- Stiffens the foot of an upright in the wheeled frame of a walking trainer.
- Datum: the corner where the upright's front face meets the top of a horizontal base rail, at 90 degrees.
- The upright is a 50 mm square steel tube, the rail a 60 mm square one. Both have 1.5 mm walls and share a centre plane.
- A patient leaning on the armrests tips each upright forward with 350 N m at its foot.
- The frame is joined in a jig and powder-coated as one; it is used indoors and wiped daily.
- 200 a year.

Alone, the upright's foot would see 350,000 / 4,430 = 79 MPa, passed straight into a 1.5 mm rail wall. I brace it with a strut at 45 degrees that meets rail and upright 182 mm from the corner. Its axis passes 146 mm from the upright's foot centre, so it carries 350 / 0.146 = 2.4 kN, only 8 MPa in the tube.

I use the upright's own 50 × 50 × 1.5 section. The sides then lie flush, the weld runs round a full mitre, and there is no extra stock to buy. A saw cuts both ends at 45 degrees, which leaves a long side of 307 mm and a short one of 207. Welding closes both ends, so a 4 mm hole halfway along one side lets the hot air out.

The part in OpenSCAD (millimetres):

```openscad
// Gusset; x runs up its axis at 45 degrees from the rail's top, 182 mm in front of the datum corner, y points away from that corner, and z across the frame.

$fn = 96;
eps = 0.01;

POST = 50;
POST_WALL = 1.5;
TUBE_R = 3;
GUSSET_RISE = 182;
GUSSET_LENGTH = GUSSET_RISE / sin(45);  // on the axis
VENT_D = 4;

module rounded_rectangle(width, height, radius) {
    offset(r = radius)
        square([width - 2 * radius, height - 2 * radius], center = true);
}

// Steel box tube along x, mitred at both ends.
module tube(width, height, wall, radius, length, start, end) {
    reach = width / 2 + 1;
    intersection() {
        translate([-width, 0, 0])
            rotate([90, 0, 90])
                linear_extrude(length + 2 * width)
                    difference() {
                        rounded_rectangle(width, height, radius);
                        rounded_rectangle(width - 2 * wall, height - 2 * wall, radius - wall);
                    }
        linear_extrude(2 * height, center = true)
            polygon([
                [-reach * tan(start), -reach],
                [length - reach * tan(end), -reach],
                [length + reach * tan(end), reach],
                [reach * tan(start), reach]
            ]);
    }
}

difference() {
    tube(POST, POST, POST_WALL, TUBE_R, GUSSET_LENGTH, -45, 45);
    // vent
    translate([GUSSET_LENGTH / 2, 0, -POST / 2 - eps])
        cylinder(d = VENT_D, h = POST_WALL + 2 * eps);
}
```
